Please design one bracket that serves as both elbow and wrist of a small robot arm: two in each arm, 4,000 a year.

The datum is the middle of its mounting plane, z toward the joint. The joint's axis runs along y at z = 22.5. At +y a servo horn of 19.5 mm presents its face at y = 18.75, with four M2 threads on a 14 mm circle and a 4 mm screw head in the centre. At -y there is a rivet with a 4 mm shoulder. It leaves the space from y = -17 to y = -20.75 between the next link and its own head. The next link swings 90 degrees each way, within 16 mm of the axis.

At the elbow, four M2 screws pass through the plane on a 14 mm circle. At the wrist three of these are used, and two M2 screws arrive from beyond the plane at (-6, ±9.5).

The horn gives up to 0.18 N m.

The next link needs support on both sides, so this is a U with a driven and an idling cheek. Laser-cut and folded 5052 aluminium suits one shape made in thousands without tooling.

The horn's face fixes the inner width at 37.5 mm; with 1.5 mm sheet it is 40.5 mm outside. The idling cheek then stands 1.75 mm off the next link and 0.5 mm off the rivet's head, enough for the tolerance of the bends.

Its hole is 4.2 mm for the 4 mm shoulder. The driven cheek has four 2.2 mm holes and a 6 mm centre hole for the screw head. Both cheeks are 20 mm wide and end in a 10 mm radius, which just covers the horn.

The web lies 21 mm from the axis, clear of the swinging link. It carries both screw patterns: four clearance holes for either joint, and two M2 threads for the wrist only.

The model, in build123d:

```python
"""Fork."""

from build123d import *

M2 = 2
M2_CLEAR = 2.2
HORN_PCD = 14
HORN_HOLES = [(HORN_PCD / 2, 0), (0, HORN_PCD / 2), (-HORN_PCD / 2, 0), (0, -HORN_PCD / 2)]
SHEET = 1.5
BEND_R = 1.5  # one thickness inside
BEND_OUT = BEND_R + SHEET
CENTRE_HOLE = 8
LINK_W = 20
FORK_W, FORK_AXIS = 40.5, 22.5
FORK_SLOT, FORK_SLOT_Z = (10, 4), 11
FORK_TAPS = [(-6, -9.5), (-6, 9.5)]
RIVET_BEARING = 4
RIVET_HOLE = RIVET_BEARING + 0.2
ON_FLOOR = (Align.CENTER, Align.CENTER, Align.MIN)
CUT = Mode.SUBTRACT


def rounds(d, z, at=((0, 0),), mode=Mode.ADD):
    """Upright cylinders between two heights."""
    with Locations(*[(x, y, min(z)) for x, y in at]):
        Cylinder(d / 2, abs(z[1] - z[0]), align=ON_FLOOR, mode=mode)


def across(width, middle=0):
    return middle - width / 2, middle + width / 2


def channel(near, far, height):
    """The U section of a bracket, between the outer faces of its legs."""
    with BuildSketch(Plane.YZ) as section:
        with Locations(((near + far) / 2, height)):
            RectangleRounded(far - near, 2 * height, BEND_OUT)
            RectangleRounded(far - near - 2 * SHEET, 2 * (height - SHEET), BEND_R, mode=CUT)
            Rectangle(far - near, height, align=(Align.CENTER, Align.MIN), mode=CUT)
    return section.sketch


def pierce_leg(shape, face, inward):
    """Cuts a sketch (x along the bend, y up) through the leg whose outer face is at y = face, bend included."""
    extrude(Plane.XZ.offset(-face) * shape, BEND_OUT, dir=(0, inward, 0), mode=CUT)


def horn_pattern(height, centre=CENTRE_HOLE):
    """Centre hole and four M2 clearance holes of a disc horn."""
    with BuildSketch() as holes:
        with Locations((0, height)):
            Circle(centre / 2)
            with Locations(*HORN_HOLES):
                Circle(M2_CLEAR / 2)
    return holes.sketch


with BuildSketch() as cheek:
    Rectangle(LINK_W, FORK_AXIS, align=(Align.CENTER, Align.MIN))
    with Locations((0, FORK_AXIS)):
        Circle(LINK_W / 2)
with BuildSketch() as rivet_side:
    with Locations((0, FORK_AXIS)):
        Circle(RIVET_HOLE / 2)
    with Locations((0, FORK_SLOT_Z)):
        SlotOverall(*FORK_SLOT, rotation=90)
with BuildPart() as fork:
    extrude(channel(*across(FORK_W), FORK_AXIS + LINK_W), LINK_W, both=True)
    extrude(Plane.XZ * cheek.sketch, FORK_W, both=True, mode=Mode.INTERSECT)
    pierce_leg(rivet_side.sketch, -FORK_W / 2, 1)
    pierce_leg(horn_pattern(FORK_AXIS, 6), FORK_W / 2, -1)
    rounds(CENTRE_HOLE, (0, SHEET), mode=CUT)
    rounds(M2_CLEAR, (0, SHEET), HORN_HOLES, CUT)
    rounds(M2, (0, SHEET), FORK_TAPS, CUT)

result = fork.part
```
